Two hinged doors close the front of a robot packing cell. Operators must see the robot through them, and they must stop a thrown pack.

Each door fills half of an opening 1,160 mm wide and 1,063 high. Sizes run from the opening's middle (x) and its sill (z), in mm:

- Hinges, M6: x 546; z 141, 197, 853 and 909.
- Handle bar, M6: x 23; z 49 and 1,015.
- Lock tongues, two M4 each: x 75 and 125; z 17 and 1,046. Each lock holds 1,000 N.
- The front lies flush with the frame. The door opens outward to 110 degrees.
- A 3 kg pack may hit it at 2.7 m/s, or 11 J.
- Wiped down with mild cleaner.
- 40 a year, left and right together.

Being hit while staying clear points to polycarbonate, which bends where acrylic would splinter. I take 8 mm sheet. At a lock, two M4 screws share 1,000 N, so under each 7.6 mm head the sheet carries 500 / 29.5 = 17 MPa.

The door measures 574 x 1,054 mm. That leaves 3 mm at the hinge side, 6 between the doors, 5 at the sill and 4 at the head. The sheet alone weighs 5.8 kg.

A router cuts the outline, the 4 mm corner radii and all holes in one clamping. Holes for the M6 screws are 8 mm, which leaves room to line the door up and for the plastic to expand. The M4 holes are 4.5 mm, so the lock tongues stay in place.

No hole is countersunk or blind. The same piece, turned over, therefore serves on either side.

The part in FreeCAD (millimetres):

```python
"""Door, lying flat. x runs from the middle of the cell to the hinges.
y is the height above the floor: the brief's z plus 747, where the sill lies. z is the thickness."""

import FreeCAD as App
import Part
from FreeCAD import Vector

WIDTH = 1340
HEIGHT = 1900
TUBE = 90
HALF = TUBE / 2
LEG_X = WIDTH / 2 - HALF
INNER_X = LEG_X - HALF
CEILING = HEIGHT - TUBE
CROSS_RAIL_Z = 702
PANE_T = 8
DOOR_W, DOOR_Z, DOOR_TOP, DOOR_GAP = 574, 752, 1806, 3
HINGE_Z = (916, 1628)
HINGE_HOLES = [(34, -28), (34, 28)]
BAR_X = 23
BLOCK_Z = (796, 1762)
SWITCH_X = 100
SWITCH_PITCH = 50
BOLT_RISE = 17
SILL = CROSS_RAIL_Z + HALF
CLEAR = {3: 3.4, 4: 4.5, 5: 5.5, 6: 6.6, 8: 9, 10: 11, 12: 13.5}


def holes(diameter, points, depth):
    return [Part.makeCylinder(diameter / 2, depth, Vector(x, y, 0)) for x, y in points]


def slab(width, height, radius, thickness, corner):
    box = Part.makeBox(width, height, thickness, corner)
    upright = [e for e in box.Edges if e.BoundBox.ZLength > thickness / 2]
    return box.makeFillet(radius, upright)


door = slab(DOOR_W, DOOR_TOP - DOOR_Z, 4, PANE_T, Vector(DOOR_GAP, DOOR_Z, 0))
cutters = holes(8, [(INNER_X - x, level + z) for level in HINGE_Z for x, z in HINGE_HOLES] + [(BAR_X, z) for z in BLOCK_Z], PANE_T)
cutters += holes(CLEAR[4], [(SWITCH_X + x * SWITCH_PITCH / 2, z) for x in (-1, 1) for z in (SILL + BOLT_RISE, CEILING - BOLT_RISE)], PANE_T)

result = door.cut(cutters)
Part.show(result)
```
